- Closes the end of a floor robot's brush housing, and carries the brush roller's motor and gears.
- Datum: roller axis at the housing's end face; X astern, Y up, Z outward.
- Housing: outside radius 23.5 over the roller, straight legs down to Y -14, screw bosses at (±26, 0).
- Roller drive: bronze bush, 15 outside, Z 1 to 6.
- Motor: 27.7 across, face at Z 0, axis (-26.5, 27.5); boss 10; two M2.5 holes 16 apart, on a line at 86 degrees to X.
- Gears up to Z 11.4: 20.8 across on the roller axis and 22.4 at (0, 20.4), both from Z 7.2; 21.7 at (-13, 26.5), from Z 2.8. The last two turn on 2 mm pins from Z 1.
- Room: outward to Z 16, up to Y 46; in use the housing rises within this, by up to 3 mm at the roller.
- Peak 0.2 N m at the roller; hair and dust outside.
- 60,000 a year.

One piece has to set four gear centres and also close the housing. I mould it in glass-filled nylon, which is stiff enough to hold pressed pins and a bush in line.

The flange is 2 mm thick and follows the housing's arch and legs, with an ear at each side for its screws. From it rises a tray to Z 12, with 1.6 mm walls round the gears. A lid screws to three bosses on its rim and leaves room before Z 16. The motor bolts to the other side of the same floor and lies along the housing, above and ahead of the roller, so it adds nothing to the width.

The middle gear is pushed by both its neighbours. At peak each mesh carries 0.2/0.0096 = 21 N. Its pin therefore stands in a boss that rises to Z 7, right under the gear, and spans only 4.6 mm to the lid. The bush sits in an 18.4 mm boss against a 1 mm shoulder, which stops it when it is pressed in.

The model, in OpenSCAD:

```openscad
// Brush gear case.

$fn = 180;

WALL = 2;
THIN = 1.6;
DRAFT = 1;
DEEP_DRAFT = 0.6;
BUSH_PRESS = 0.04;
LIGHT_PRESS = 0.02;
CLEAR_D = 3.2;
SMALL_BOSS_D = 5;
SMALL_PILOT_D = 1.75;
ROLLER_Z = 20;
ARCH_R = 21.5;
HOUSING_Z = 6;
CASE_EAR = 26;
BRUSH_MOTOR = [-26.5, 27.5];
BRUSH_MOTOR_HOLES = 16;
IDLER_TEETH = 36;
BRUSH_GEAR_TEETH = 32;
BRUSH_LID_SCREWS = [[13, 10], [-16, 6], [-8.5, 40]];
CASE_H = 12;
PINION_TEETH = 12;
WHEEL_STAGES = [[0.5, 42], [0.6, 48], [0.7, 50]];  // module and wheel teeth in the robot's drive wheels; the brush shares the first stage and the second's module, and has 9.3 to 1
GEAR_Z0 = 2.8;
GEAR_PIN_D = 2;
GEAR_PIN_Z = 1;
eps = 0.01;

function polar(r, angle, about = [0, 0]) = about + r * [cos(angle), sin(angle)];

function bearing_to(a, b) = atan2(b[1] - a[1], b[0] - a[0]);

// The point at these distances from a and b, on the right of the line from a to b.
function apex(a, from_a, b, from_b) =
    let (span = norm(b - a))
    polar(from_a, bearing_to(a, b) - acos((pow(from_a, 2) + pow(span, 2) - pow(from_b, 2)) / (2 * from_a * span)), a);

function lean(height, draft = DRAFT) = height * tan(draft);

WHEEL_SPANS = [for (stage = WHEEL_STAGES) stage[0] * (PINION_TEETH + stage[1]) / 2];
BRUSH_MODULE = WHEEL_STAGES[1][0];
IDLER_AXIS = [0, BRUSH_MODULE * (IDLER_TEETH + BRUSH_GEAR_TEETH) / 2];
BRUSH_FIRST_AXIS = apex(IDLER_AXIS, BRUSH_MODULE * (IDLER_TEETH + PINION_TEETH) / 2, BRUSH_MOTOR, WHEEL_SPANS[0]);
BRUSH_MOTOR_TURN = bearing_to(BRUSH_MOTOR, BRUSH_FIRST_AXIS) + 90;
BRUSH_MOTOR_SCREWS = [for (side = [1, -1]) polar(side * BRUSH_MOTOR_HOLES / 2, BRUSH_MOTOR_TURN, BRUSH_MOTOR)];

// A disc of diameter d at z0 that narrows by the draft toward z1; its cone runs on past z0 by over.
module drafted(d, at, z0, z1, draft = DRAFT, over = 0) {
    height = abs(z1 - z0);
    way = z1 > z0 ? 1 : -1;
    translate([at[0], at[1], z0 - way * over])
        rotate([way > 0 ? 0 : 180, 0, 0])
            cylinder(h = height + over, d1 = d + 2 * lean(over, draft), d2 = d - 2 * lean(height, draft));
}

module holes(d, centres, z0, z1) {
    for (at = centres)
        translate([at[0], at[1], z0])
            cylinder(h = z1 - z0, d = d);
}

// Cored holes for tapping screws, which enter at z0.
module pilots(d, centres, z0, z1, draft) {
    for (at = centres)
        drafted(d + lean(abs(z1 - z0), draft) / 2, at, z0, z1, draft, eps);
}

// Chamfer at the mouth of a bore, which runs down from z.
module lead_in(d, at, z) {
    drafted(d + 0.6, at, z, z - 0.3, 45, eps);
}

// The housing's section about the roller's axis: a half circle on two legs.
module arch(r) {
    low = HOUSING_Z - ROLLER_Z;
    intersection() {
        circle(r);
        translate([-r, low]) square([2 * r, r - low]);
    }
    translate([-r, low]) square([2 * r, -low]);
}

module brush_case_outline(grow, z0, z1, over = 0) {
    lobes = [
        [BRUSH_MODULE * (BRUSH_GEAR_TEETH + 4.8), [0, 0]],
        [BRUSH_MODULE * (IDLER_TEETH + 3.6), IDLER_AXIS],
        [23, BRUSH_FIRST_AXIS],
        [23.4, BRUSH_MOTOR]
    ];
    for (lobe = lobes)
        drafted(lobe[0] + 2 * grow, lobe[1], z0, z1, DEEP_DRAFT, over);
}

module brush_case_rim() {
    toward = [[0, 10], [0, 10], BRUSH_FIRST_AXIS];
    brush_case_outline(THIN, 0, CASE_H);
    for (i = [0 : len(BRUSH_LID_SCREWS) - 1])
        hull()
            for (at = [BRUSH_LID_SCREWS[i], toward[i]])
                drafted(SMALL_BOSS_D + 0.4, at, 0, CASE_H, DEEP_DRAFT);
}

module flange() {
    linear_extrude(WALL) {
        arch(ARCH_R + WALL);
        hull()
            for (side = [1, -1])
                translate([side * CASE_EAR, 0]) circle(d = 7);
    }
}

pins = [BRUSH_FIRST_AXIS, IDLER_AXIS];

difference() {
    union() {
        difference() {
            union() {
                flange();
                brush_case_rim();
            }
            brush_case_outline(0, CASE_H, WALL, eps);
        }
        drafted(18.4, [0, 0], WALL, 6, over = eps);
        drafted(5, BRUSH_FIRST_AXIS, WALL, GEAR_Z0 - 0.2, over = eps);
        drafted(5, IDLER_AXIS, WALL, 7, over = eps);
    }
    holes(15 - BUSH_PRESS, [[0, 0]], 1, 6 + eps);
    holes(13, [[0, 0]], -eps, 1 + eps);
    holes(GEAR_PIN_D - LIGHT_PRESS, pins, GEAR_PIN_Z, 7 + eps);
    lead_in(15 - BUSH_PRESS, [0, 0], 6);
    lead_in(GEAR_PIN_D - LIGHT_PRESS, BRUSH_FIRST_AXIS, GEAR_Z0 - 0.2);
    lead_in(GEAR_PIN_D - LIGHT_PRESS, IDLER_AXIS, 7);
    holes(10.2, [BRUSH_MOTOR], -eps, WALL + eps);
    holes(2.7, BRUSH_MOTOR_SCREWS, -eps, WALL + eps);
    holes(CLEAR_D, [[CASE_EAR, 0], [-CASE_EAR, 0]], -eps, WALL + eps);
    pilots(SMALL_PILOT_D, BRUSH_LID_SCREWS, CASE_H, WALL, DEEP_DRAFT);
}
```
